- Purpose: a coloured badge on the outer side of a toy robot's right thigh that also hides a hole there.
- Datum: hip axis at the thigh's seam; y back, z up, w outward.
- The hole is round and straight, 5.5 mm across, at y = 0, z = −11. The thigh's wall is 1.8 mm thick there.
- The surface under the badge is curved. Its crown stands at w = 15 for z = −19, 12.5 for z = −6 and 10 for z = 4.
- A raised panel of the thigh begins at z = −20; stay above it.
- No working load, but children pick at edges, and the toy is dropped from 0.85 m.
- Nothing may show on the face.
- 100,000 a year.

A badge that fingers pick at should follow the thigh closely and leave little edge. The plate is therefore cut from the thigh's own curved surface: its back keeps 0.15 mm for cement and its face stands 1.3 mm proud. It is about 13 by 26 mm with nearly round ends, so there is no corner to lift, and it ends above the raised panel.

One peg, 5.4 mm across, enters the hole and places the badge; the plate's curved back keeps it from turning. The peg is hollow, with walls of about 1.1 mm, close to the plate's own thickness. A solid peg of this size would leave a sink mark on the face.

It is injection moulded in blue ABS, which needs no paint and bonds to the thigh with solvent cement. The mould's cavity forms the visible face, and the gate is on the edge.

CAD program (CadQuery, mm):

```python
"""Right side trim."""

import math
import cadquery as cq

PIN_DRAFT = 0.75
SKIN_DRAFT = 1.5
LEAD_IN = 0.3
TRIM_GAP = 0.15
HIP_STOP_R = 11
THIGH = ((-56, -18, 14, 15.5, 11, 3.4, 3.4), (-46, -17.5, 17, 17.7, 15.5, 3.4, 3.6), (-32, -17, 19, 17.3, 19, 3.2, 3.8), (-19, -17, 19, 15, 19.5, 3, 3.8), (-6, -16.3, 19, 12.5, 18, 2.8, 3.6),
         (4, -14.8, 16, 10, 17, 2.6, 3.4), (10, -11.3, 11.5, 6.5, 15, 2.4, 3), (14, -6, 6, 4, 10, 2.2, 2.4), (15.3, -2.5, 2.5, 3, 5, 2, 2))
SIDE_TRIM = (-8, 5, -19, 7.5)
SIDE_TRIM_PEG, ACCESS_D = (0, -HIP_STOP_R), 5.5  # the peg's place, and the diameter of the thigh's hole


def sin(degrees):
    return math.sin(math.radians(degrees))


def cos(degrees):
    return math.cos(math.radians(degrees))


def tan(degrees):
    return math.tan(math.radians(degrees))


def running(steps):
    """The running totals of the steps, from 0."""
    totals = [0]
    for step in steps:
        totals.append(totals[-1] + step)
    return totals


def between(rows, run, s):
    k = min(max(sum(r <= s for r in run), 1), len(rows) - 1)
    t = (s - run[k - 1]) / (run[k] - run[k - 1])
    return tuple(a + (b - a) * t for a, b in zip(rows[k - 1], rows[k]))


def lengths(rows):
    return running(math.hypot(b[0] - a[0], max(abs(q - p) for p, q in zip(a[1:5], b[1:5]))) for a, b in zip(rows, rows[1:]))


def stations(rows, inset):
    """Close rows on curves that pass through the given ones without overshoot, moved in by inset square to each curve."""
    run = lengths(rows)
    steps = [b - a for a, b in zip(run, run[1:])]
    rates = [[(q - p) / h for p, q in zip(a, b)] for a, b, h in zip(rows, rows[1:], steps)]
    slopes = [rates[0], *([2 * p * q / (p + q) if p * q > 0 else 0 for p, q in zip(a, b)] for a, b in zip(rates, rates[1:])), rates[-1]]
    fine = [tuple((1 + 2 * t) * (1 - t) ** 2 * a + t * (1 - t) ** 2 * h * p + t * t * (3 - 2 * t) * b + t * t * (t - 1) * h * q for a, b, p, q in zip(rows[k], rows[k + 1], slopes[k], slopes[k + 1]))
            for k, h in enumerate(steps) for t in (i / 12 for i in range(12))] + [rows[-1]]
    first, last = fine[0][0], fine[-1][0]
    places = [first + inset + (r[0] - first) * (1 - 2 * inset / (last - first)) for r in fine]
    columns = []
    for i, out in ((1, -1), (2, 1), (3, 1), (4, 1)):
        curve = []
        for a, r, b in zip(fine[:1] + fine, fine, fine[1:] + fine[-1:]):
            along, rise = b[0] - a[0], out * (b[i] - a[i])
            curve.append((r[0] + inset * rise / math.hypot(along, rise), out * r[i] - inset * along / math.hypot(along, rise)))
        found = [[p[1] + (q[1] - p[1]) * (v - p[0]) / (q[0] - p[0]) for p, q in zip(curve, curve[1:]) if min(p[0], q[0]) <= v < max(p[0], q[0])] or [min(curve[0], curve[-1], key=lambda p: abs(p[0] - v))[1]] for v in places]
        columns.append([out * (min if inset > 0 else max)(sizes) for sizes in found])
    return [(v, *sizes, *r[5:]) for v, r, *sizes in zip(places, fine, *columns)]


def arch(fine, run, s, inset):
    """The half section at s along the rows as (u, w) points; it starts a little past the parting, and leans in by the draft."""
    (v, u0, u1, *sizes), a, b = (between(fine, run, s + d) for d in (0, -1, 1))
    steep = min(math.hypot(1, max(abs(b[1] - a[1]), abs(b[2] - a[2])) / max(b[0] - a[0], 0.01)), 4)
    start, half, power = 0.8 + inset / 10, (u1 - u0) / 2, 2 / sizes[2]
    high = sizes[0] + start
    lean = min(tan(SKIN_DRAFT) * steep * high, half / 2)
    turns = [(sin(k) ** power if 0 < k < 180 else 0, math.copysign(abs(cos(k)) ** power, cos(k))) for k in range(181)]
    return v, [((u0 + u1) / 2 + (half - lean * rise) * across, high * rise - start) for rise, across in turns], lean / high


def spaced(points, count):
    run = running(math.dist(a, b) for a, b in zip(points, points[1:]))
    return [between(points, run, run[-1] * k / count) for k in range(count + 1)], run[-1] / count


def skin(rows, inset):
    """The smooth body through the rows: its half on the +X side of the YZ plane."""
    fine = stations(rows, inset)
    run, wires = lengths(fine), []
    count = min(max(round(lengths(rows)[-1] / 4.5), 10), 32)
    for k in range(count + 1):
        v, points, lean = arch(fine, run, run[-1] * k / count, inset)
        points, step = spaced(points, 14)
        points = [cq.Vector(u, v, w) for u, w in points]
        ways = [cq.Vector(-lean, 0, way).normalized() * step for way in (1, -1)]
        wires.append(cq.Wire.assembleEdges([
            cq.Edge.makeSpline(points, tangents=ways, parameters=list(range(15)), scale=False),
            cq.Edge.makeLine(points[-1], points[0]),
        ]))
    body = cq.Solid.makeLoft(wires)
    return cq.Workplane(obj=body.moved(cq.Location(cq.Plane.named("YZ"))))


def make_left_side_trim():
    u0, u1, v0, v1 = SIDE_TRIM
    outline = cq.Sketch().rect(u1 - u0, v1 - v0).vertices().fillet(6.3)
    trim = (
        cq.Workplane("YZ", origin=(3, (u0 + u1) / 2, (v0 + v1) / 2))
        .placeSketch(outline)
        .extrude(17, taper=2)
        .intersect(skin(THIGH, -1.3))
        .cut(skin(THIGH, -TRIM_GAP))
    )

    # a straight peg with a lead-in at its tip, cored from the inside
    core = (
        cq.Workplane("YZ", origin=(9, *SIDE_TRIM_PEG))
        .circle((ACCESS_D - 2.5) / 2 + 12 * tan(PIN_DRAFT))
        .extrude(12, taper=PIN_DRAFT)
    )
    peg = (
        cq.Workplane("YZ", origin=(10, *SIDE_TRIM_PEG))
        .circle((ACCESS_D - 0.1) / 2)
        .extrude(10)
        .faces("<X")
        .chamfer(LEAD_IN)
        .cut(core)
        .intersect(skin(THIGH, -0.7))
    )
    return trim.union(peg)


part = make_left_side_trim()

result = part.mirror("YZ")
```
